Screws of size M4 pull the end caps of a furnace's casing against flat end plates, and each screw needs a seat inside the cap's rim, with its face to the plate level with the rim's edge. The screw's axis stands 8.5 mm from the rim's flat inner face, and the cap is 33.5 mm deep inside; in upper caps the screw arrives from the casing and needs a thread here, while in lower caps it is driven through the cap with an 8 mm washer, so the space over the axis must stay free. A lower cap of 0.6 kg carries a heater half of 1.1 kg, and one seat should bear all 17 N; at 12 a furnace and 300 furnaces a year, 3,600 are needed.

A small angle does this job: a foot for the screw and an upright to weld to the rim. It is laser cut from 1.5 mm DC01 and bent once, then powder coated with the cap.

The foot is 16.5 mm long and 30 mm wide. Its hole is 5.4 mm, which fits the shank of an M4 clinch nut in the upper caps and lets the screw pass in the lower ones, so there is only one lug to make.

The inside of the bend starts 5.5 mm from the screw's axis. The nut's 7.9 mm body and the 8 mm washer both lie flat short of it.

All 17 N on one lug acts 7.75 mm from the middle of the upright. Over a section modulus of 30 × 1.5² / 6 = 11 mm³ that is about 12 MPa, so 1.5 mm sheet is ample. The upright is 20 mm high and stands to one side, leaving the way to the screw open.

The model, in CadQuery:

```python
"""Cap lug. Welded inside the rim; drawn about its screw."""

import cadquery as cq

SHEET = 1.5  # casings; bends have an inside radius of one thickness unless another is named
CLINCH = {3: (4.2, 6.3, 1.5), 4: (5.4, 7.9, 2), 5: (6.4, 8.7, 2), 6: (8.7, 11, 4)}  # shank, body, height
RETURN = 18  # from the rim's outer face to the free end of the foot
CAP_LUG_W = 30
CAP_LUG_H = 20
CAP_LUG_IN = 10

wall = CAP_LUG_IN - SHEET
lug = (
    cq.Workplane("XZ")
    .moveTo(CAP_LUG_IN - RETURN, 0)
    .lineTo(wall - 2 * SHEET, 0)
    .tangentArcPoint((wall, 2 * SHEET), relative=False)
    .lineTo(wall, CAP_LUG_H)
    .lineTo(wall - SHEET, CAP_LUG_H)
    .lineTo(wall - SHEET, 2 * SHEET)
    .tangentArcPoint((wall - 2 * SHEET, SHEET), relative=False)
    .lineTo(CAP_LUG_IN - RETURN, SHEET)
    .close()
    .extrude(CAP_LUG_W / 2, both=True)
    .faces("<Z")
    .workplane(origin=(0, 0, 0))
    .hole(CLINCH[4][0])
)

result = lug
```
